An M6 bolt ties a square floor beam of our cargo drone to an upright tube beside it. The beam is aluminium, 25 mm wide with 1.5 mm walls, and tightening the bolt would crush it. I need something inside that prevents this.

The bolt passes through 10 mm holes in both side walls of the beam. One of those walls lies against the upright tube, and nothing may stand proud there. Inside that tube a hard ring round the bolt, 9.8 mm across, ends 0.2 mm below the surface. On the other wall sits the nut, 10 mm across flats, with free space around it. The bolt is tightened to about 5 kN. The beam must still be gripped firmly, without rattle, when cargo pushes sideways with 500 N. It works in the open, in rain. Four to an aircraft, 200 a year.

A flanged sleeve takes the bolt's force past the thin walls. It is turned from 15 mm bar in one chucking.

The barrel is 9.8 mm outside for the 10 mm holes, with a 6.6 mm bore for the bolt. Its section is 41 mm², so 5 kN gives 121 MPa, about half of 6061-T6's yield. Aluminium is enough, and anodised it sits well with an aluminium beam in the rain.

Length decides the grip. The barrel is 24.8 mm long in a 25 mm beam, so it ends 0.2 mm below the face against the upright tube. With the tube's own gap, the walls are squeezed by 0.4 mm in all before the sleeve meets the ring and takes over. The flange, 15 mm across and 2 mm thick, bears on the wall round the hole and carries the nut. A 0.3 mm chamfer helps the far end find the second hole.

The part in build123d (millimetres):

```python
"""Tie sleeve."""

from build123d import *

CLEAR = {3: 3.4, 4: 4.5, 5: 5.5, 6: 6.6, 8: 9}
EDGE_BREAK = 0.3
GEAR_D = 40
BEAM_W = 25
HANGER_HOLE, BEAM_HOLE, SLEEVE_FLANGE_T = 10, 12, 2  # for sleeves that keep the bolts from crushing the tubes
UP = (Align.CENTER, Align.CENTER, Align.MIN)
DOWN = (Align.CENTER, Align.CENTER, Align.MAX)
CRUSH_SLEEVES = {"hanger sleeve": (HANGER_HOLE - 0.2, CLEAR[6], GEAR_D - 0.2, 15), "beam sleeve": (BEAM_HOLE - 0.2, 8.5, BEAM_W - 0.2, 18),
                 "tie sleeve": (HANGER_HOLE - 0.2, CLEAR[6], BEAM_W - 0.2, 15)}  # outside, bore, length, flange; short, so that the tube is gripped


def crush_sleeve(outside, bore, length, flange):
    """Its flange lies under z = 0."""
    with BuildPart() as part:
        Cylinder(outside / 2, length, align=UP)
        Cylinder(flange / 2, SLEEVE_FLANGE_T, align=DOWN)
        chamfer(part.edges().filter_by(GeomType.CIRCLE).sort_by(Axis.Z)[-1], EDGE_BREAK)
        Hole(bore / 2)
    return part.part


result = crush_sleeve(*CRUSH_SLEEVES['tie sleeve'])
```
